- Holds the foot of a jointed fume arm on a steel lid, airtight, while the arm swivels all round. Two a machine: 6,000 a year.
- Datum: the lid's top face, z 0, on the arm's axis; mm.
- Lid: 92 hole, M4 threads on a 100 square. A 2 thick foam gasket between should end at 1.4.
- Arm's foot: an 84 tube down to z -10. It carries an O-ring 83 x 5 at z 35.3 between ribs 91.4 across, a guide rib 92.1 across at z 51, and a rim 97 across that rests at z 56.5.
- Two sprung hooks on the tube, 86.7 across, have their upper faces at z 0.9 and need an edge to catch under at any angle.
- The arm bends its foot with 5 N m and is pushed in by hand.

The bending moment wants two guides far apart. A collar takes the rib at the top, and a sleeve hung inside takes the tube at the bottom, about 50 mm lower: 5 N m / 0.05 m is 100 N at each. Both have 0.15 mm of play a side. The sleeve's round lower end, at z 1.4, is also the edge for the hooks, 0.5 mm above their faces.

The collar's bore is 92 mm and leaves the O-ring 4.05 mm, a squeeze of 19%. Its mouth opens to 94.2 mm, just over the free ring, so the ring slides in unharmed.

Outside, a bell spreads the load into a plate 120 mm square and 3 thick. Four feet, 1.4 mm high, stop the gasket's squeeze at the screws.

It is moulded in ABS with walls of 2 mm in the sleeve and about 2.3 to 3.7 mm in the collar and the bell. Both bores narrow downward, so one pin forms them and keeps them in line.

CAD program (FreeCAD, mm):

```python
"""Inlet flange. A bell on a square plate. Its collar is the socket for the arm, with a lead-in for the O-ring.
A sleeve hangs inside the bell: it guides the arm's foot, and the catches hook under it."""

import FreeCAD as App
import Part
from FreeCAD import Vector

M4_HOLE = 4.5
PLATE = 120
PLATE_T = 3
PLATE_SCREW = 50
PLATE_Z = 1.4
FLANGE_SCREWS = [(x * PLATE_SCREW, y * PLATE_SCREW) for x in (-1, 1) for y in (-1, 1)]
COLLAR_R, COLLAR_H, BELL_R, BELL_H, FLANGE_WALL = 48.5, 56.5, 59, 40, 2.5
BORE_R = COLLAR_R - FLANGE_WALL
BORE_FOOT = 30
MOUTH_Z = COLLAR_H - 2.5
STEP_R = 42
GUIDE_PLAY = 0.15
SLEEVE_WALL = 2
DRAFT = 0.25  # on the radius, over the collar's bore and over the sleeve
SLEEVE_R = STEP_R + GUIDE_PLAY


def arc_middle(start, end, tangent):
    """The middle of the arc that leaves start along tangent and ends at end."""
    t = Vector(tangent).normalize()
    chord = end - start
    u = Vector(chord).normalize()
    return start + (t + u) * (chord.Length / (2 * (1 + t.dot(u))))


w, top, sleeve = FLANGE_WALL, PLATE_Z + PLATE_T, SLEEVE_R + DRAFT
foot = Vector(BORE_R + 0.8, 0, BORE_FOOT - SLEEVE_WALL)
shoulder = Vector(COLLAR_R + 0.3, 0, BELL_H)
rim_inside = Vector(BELL_R - w, 0, PLATE_Z)
rim_top = Vector(BELL_R, 0, top)

inside = Part.makePolygon([
    shoulder,
    Vector(COLLAR_R, 0, COLLAR_H),
    Vector(BORE_R + 1.1, 0, COLLAR_H),
    Vector(BORE_R + DRAFT, 0, MOUTH_Z),
    Vector(BORE_R, 0, BORE_FOOT),
    Vector(sleeve + 1, 0, BORE_FOOT),
    Vector(sleeve, 0, BORE_FOOT - 1),
    Vector(SLEEVE_R, 0, PLATE_Z),
    Vector(SLEEVE_R + SLEEVE_WALL, 0, PLATE_Z),
    Vector(sleeve + SLEEVE_WALL, 0, foot.z),
    foot,
])
inner_arc = Part.Arc(foot, arc_middle(foot, rim_inside, Vector(0.27, 0, -1)), rim_inside).toShape()
rim = Part.makePolygon([rim_inside, Vector(BELL_R, 0, PLATE_Z), rim_top])
outer_arc = Part.Arc(rim_top, arc_middle(shoulder, rim_top, Vector(0.03, 0, -1)), shoulder).toShape()

profile = Part.Wire(inside.Edges + [inner_arc] + rim.Edges + [outer_arc])
bell = Part.Face(profile).revolve(Vector(0, 0, 0), Vector(0, 0, 1), 360)
bell = bell.makeFillet(0.5, [e for e in bell.Edges if e.CenterOfMass.z > COLLAR_H - 0.01])

plate = Part.makeBox(PLATE, PLATE, PLATE_T, Vector(-PLATE / 2, -PLATE / 2, PLATE_Z))
plate = plate.makeFillet(PLATE / 2 - PLATE_SCREW, [e for e in plate.Edges if e.BoundBox.ZLength > PLATE_T / 2])
plate = plate.cut(Part.makeCylinder(BELL_R - 1, top + 1))

# limits the gasket's squeeze
spacers = [Part.makeCylinder(5, PLATE_Z, Vector(x, y, 0)) for x, y in FLANGE_SCREWS]
holes = [Part.makeCylinder(M4_HOLE / 2 + 0.25, top, Vector(x, y, 0)) for x, y in FLANGE_SCREWS]

result = bell.multiFuse([plate] + spacers).cut(holes).removeSplitter()
Part.show(result)
```
